A sealed LED bar, 88 × 6 × 4 mm, is a delivery robot's left head lamp and needs a housing on the outside of the plastic tub. Measure from the middle plane, the ground, and the tub's foremost point at lamp height. The bar is centred 113 mm left and 314 mm up, faces straight ahead, and has its front 11 mm forward of that point. The tub wall is 4 mm thick, leans about 20 degrees and is bowed in plan at about 510 mm radius. Screws of 2.9 × 13 mm come from inside, square to the wall, 119 and 151 mm left at height 316. The lead enters by a 14 mm hole 93 mm left at height 310. The shell above begins at 350 mm. Expect rain, spray and sun. 100 a year.

The lamp must face ahead while the wall behind it leans and curves away. The housing therefore grows from about 14 mm deep at its inner end to 39 mm at its outer end, with a back that follows the tub exactly. A sintered PA12 print gives that back without a mould at 100 a year. It is smoothed and painted against weather and sun.

The body is 110 × 28 mm, with its front edges rounded. A flange reaches 4 mm further all round and stands 2.5 mm ahead of the tub, which makes it 2.2 to 2.3 mm thick square to the wall. It covers the joint and gives sealant a broad bed. A short block hangs below the outer end.

The bar lies in a slot with 0.3 mm of play on each side, 3.5 mm deep, so it stands 0.5 mm proud. It is bonded in all round, as nothing else holds it or keeps rain out of the passage behind it. A 6 mm passage takes its lead back to the tub's hole.

Two 2.3 mm pilot holes run square to the wall, 10 mm into the housing. The screws reach 9 mm in, and no head shows outside.

The part in build123d (millimetres):

```python
"""Left lamp housing, in the robot's coordinates: x runs aft, y to the right and z up from the ground.

The tub's foremost point at lamp height lies at x = -351.3, y = 0.
"""

import math
from functools import cache
from build123d import *

CUT, CLIP, PRIVATE = Mode.SUBTRACT, Mode.INTERSECT, Mode.PRIVATE
UP = (0, 0, 1)
AFT = (1, 0, 0)
LEFT = (0, -1, 0)
NOSE_X, TAIL_X, HALF_W = -366, 342, 245
NOSE_BOW, NOSE_CORNER, TAIL_BOW, TAIL_CORNER = 520, 86, 1000, 92
TUB_Z = 238
SEAM_X = -110
WALL = 4
TUB_ROUND = ((TUB_Z, 56, 36, 44), (TUB_Z + 0.5, 46, 26, 34), (243, 41, 18.5, 25.5), (254, 37, 17, 23))
TUB_FLANK = (TUB_ROUND[-1], (359, -2, 1.5, 0))
LAMP_X, LAMP_Y, LAMP_Z, LAMP_W, LAMP_H = -362, 113, 314, 110, 28
STRIP, LAMP_FLANGE = (4, 88, 6), (4, 2.5)
LAMP_SCREW_Y = (LAMP_Y + 6, LAMP_Y + 38)


def rods(d, length, starts=((0, 0, 0),), along=UP, mode=Mode.ADD):
    with Locations(*[Plane(origin=p, z_dir=along) for p in starts]):
        Cylinder(d / 2, length, align=(Align.CENTER, Align.CENTER, Align.MIN), mode=mode)


def holes(d, depth, starts=((0, 0, 0),), along=UP):
    rods(d, depth, starts, along, CUT)


def outline(plane, corners):
    """A polygon of corners u, v or u, v, radius."""
    with BuildSketch(plane, mode=PRIVATE) as sketch:
        with BuildLine():
            Polyline(*[c[:2] for c in corners], close=True)
        make_face()
        for u, v, *radius in corners:
            if radius:
                fillet(sketch.vertices().sort_by_distance((u, v, 0))[0], radius[0])
    return sketch.sketch


def pad(plane, w, h, r, at=(0, 0)):
    with BuildSketch(plane, mode=PRIVATE) as sketch:
        with Locations(at):
            if 2 * r < min(w, h):
                RectangleRounded(w, h, r)
            else:
                SlotOverall(max(w, h), min(w, h), rotation=90 * (h > w))
    return sketch.sketch


def plan(z, front, side, rear, inside=0, draft=0):
    """The body's outline at a height: bowed ends, round corners, straight flanks."""
    marks, lean = [], math.radians(draft)
    for x, bow, corner, way in ((NOSE_X + front, NOSE_BOW, NOSE_CORNER, -1), (TAIL_X - rear, TAIL_BOW, TAIL_CORNER, 1)):
        bow, r, cx = bow - side, corner - (side + inside) / 2, x
        for _ in range(4):
            cy = HALF_W - side + (cx - SEAM_X) * math.tan(lean) - r / math.cos(lean)
            a = math.asin(cy / (bow - r))
            cx = x - way * (bow - (bow - r) * math.cos(a))
        b = math.pi / 2 + way * lean
        half = [(cx + way * r * math.cos(t), cy + r * math.sin(t)) for t in (b, (a + b) / 2, a)]
        marks += [(u, way * v, z) for u, v in (*half, (x, 0), *[(u, -v) for u, v in half[::-1]])]
    arc = lambda k: Edge.make_three_point_arc(*marks[k:k + 3])
    return Face(Wire([*map(arc, (0, 2, 4)), Edge.make_line(marks[6], marks[7]), *map(arc, (7, 9, 11)), Edge.make_line(marks[13], marks[0])]))


def rings(controls, wall, count, draft=0):
    """Rows along a Bezier profile, moved in by a wall's thickness."""
    rows = []
    for k in range(count):
        t, points = k / (count - 1), controls
        while len(points) > 1:
            a, b = points[:2]
            points = [[u + (v - u) * t for u, v in zip(p, q)] for p, q in zip(points, points[1:])]
        z, *insets = points[0]
        slopes = [(v - u) / (b[0] - a[0]) for u, v in zip(a[1:], b[1:])]
        drop = wall * slopes[1] / math.hypot(1, slopes[1])
        inner = [i - drop * m + wall * math.hypot(1, m) for i, m in zip(insets, slopes)]
        rows.append((z - drop, *inner, inner[1] - insets[1], draft))
    return rows


def on_skin(body, start, along):
    """The plane that touches a body where a line from outside meets it."""
    point, normal = min(body.find_intersection_points(Axis(start, along)), key=lambda hit: (hit[0] - Vector(start)).length)
    return Plane(origin=point, x_dir=Vector(UP).cross(normal), z_dir=normal)


@cache
def tub_body(wall):
    rows = rings(TUB_ROUND, wall, 7)
    with BuildPart() as p:
        loft([plan(*r) for r in rows])
        loft([plan(*rows[-1]), plan(*rings(TUB_FLANK, wall, 2)[-1])], ruled=True)
    return p.part


@cache
def lamp_screw_seat(y):
    return on_skin(tub_body(0), (NOSE_X - 50, y, LAMP_Z + 2), AFT).offset(-WALL)


@cache
def make_left_lamp_housing():
    tub, seats = tub_body(0), [lamp_screw_seat(-y) for y in LAMP_SCREW_Y]
    rim, proud = LAMP_FLANGE
    with BuildPart() as flange:
        extrude(pad(Plane.YZ.offset(LAMP_X), LAMP_W + 2 * rim, LAMP_H + 2 * rim, 7 + rim, (-LAMP_Y, LAMP_Z)), 60)
        add(Pos(-proud, 0) * tub, mode=CLIP)
    with BuildPart() as p:
        extrude(pad(Plane.YZ.offset(LAMP_X), LAMP_W, LAMP_H, 7, (-LAMP_Y, LAMP_Z)), 60)
        fillet(p.faces().sort_by(Axis.X)[0].edges(), 2.5)
        foot = LAMP_Z - LAMP_H / 2
        extrude(outline(Plane.XZ.offset(LAMP_Y + 22), [(LAMP_X + 8, foot + 2), (LAMP_X + 14, foot - 16, 5), (LAMP_X + 60, foot - 22), (LAMP_X + 60, foot + 2)]), 22, dir=LEFT)
        add(flange.part)
        add(tub, mode=CUT)
        extrude(pad(Plane.YZ.offset(LAMP_X), STRIP[1] + 0.6, STRIP[2] + 0.6, 1, (-LAMP_Y, LAMP_Z)), STRIP[0] - 0.5, mode=CUT)
        holes(6, 40, [(LAMP_X, 20 - LAMP_Y, LAMP_Z)], AFT)
        for seat in seats:
            holes(2.3, 14, [seat.origin], seat.z_dir)
    return p.part


result = make_left_lamp_housing()
```
